Someone has to be able to release each of a palletizing robot's four brakes by hand. Design the panel that holds the four push buttons at the back of the frame, 300 a year. It lies in a cast recess 43 mm wide and 119 high with 7 mm corners. Behind that is an opening of 26 by 84 mm for buttons and wires. M5 threads wait at the corners of a 24 by 102 mm rectangle on the same centre. Each button has an M7 neck that reaches 5 mm past its Ø9.5 shoulder, and a nut 10 mm across flats and 2 mm high. The hall is dusty and damp.

A flat plate is all this needs: 40 by 116 mm, with 6 mm corners, so that it drops into the rough cast recess with 1.5 mm to spare all round. Laser cutting makes the outline and every hole in one go and needs no tool of its own.

The buttons set the thickness. Shoulder and nut clamp the sheet between them; 2 mm leaves 3 mm of neck for a 2 mm nut, and it is stiff across a 26 mm opening. The four 7.2 mm holes stand in one column, 20 mm apart. That leaves over 8 mm between nuts for a socket, and all four bodies fit the opening. The 5.5 mm screw holes lie over the frame's threads. S235 is tumbled, which takes the burr off the edges, and painted against the damp.

The four buttons look alike, and the wrong one can let an arm fall on someone. So the number of its axis stands to the right of each, from 1 at the top to 4 at the bottom, as they are wired. The numbers are 8 mm high and screen-printed on the paint in black two-part ink, before the buttons go in. Between nut and edge 14 mm are free; each number's middle lies 13 mm from its button's, where the socket for the nut doesn't scrape it.

The part in CadQuery (millimetres):

```python
"""Button panel."""

import cadquery as cq


def corners_of(length, width):
    return [(a * length / 2, b * width / 2) for a in (-1, 1) for b in (-1, 1)]


CLEAR = {3: 3.2, 5: 5.5, 6: 6.6, 8: 9, 10: 11, 12: 13.5, 16: 17.5}
length, width, thickness, radius = 40, 116, 2, 6
screws = corners_of(24, 102)
BUTTONS = [(0, up) for up in (-30, -10, 10, 30)]  # for axes 1 to 4, whose numbers are printed beside them; on the robot the first is at the top

result = (
    cq.Workplane("XY")
    .rect(length, width)
    .extrude(thickness)
    .edges("|Z")
    .fillet(radius)
    .faces(">Z")
    .workplane(origin=(0, 0, thickness))
    .pushPoints(screws)
    .hole(CLEAR[5])
    .faces(">Z")
    .workplane(origin=(0, 0, thickness))
    .pushPoints(BUTTONS)
    .hole(7.2)
)
```
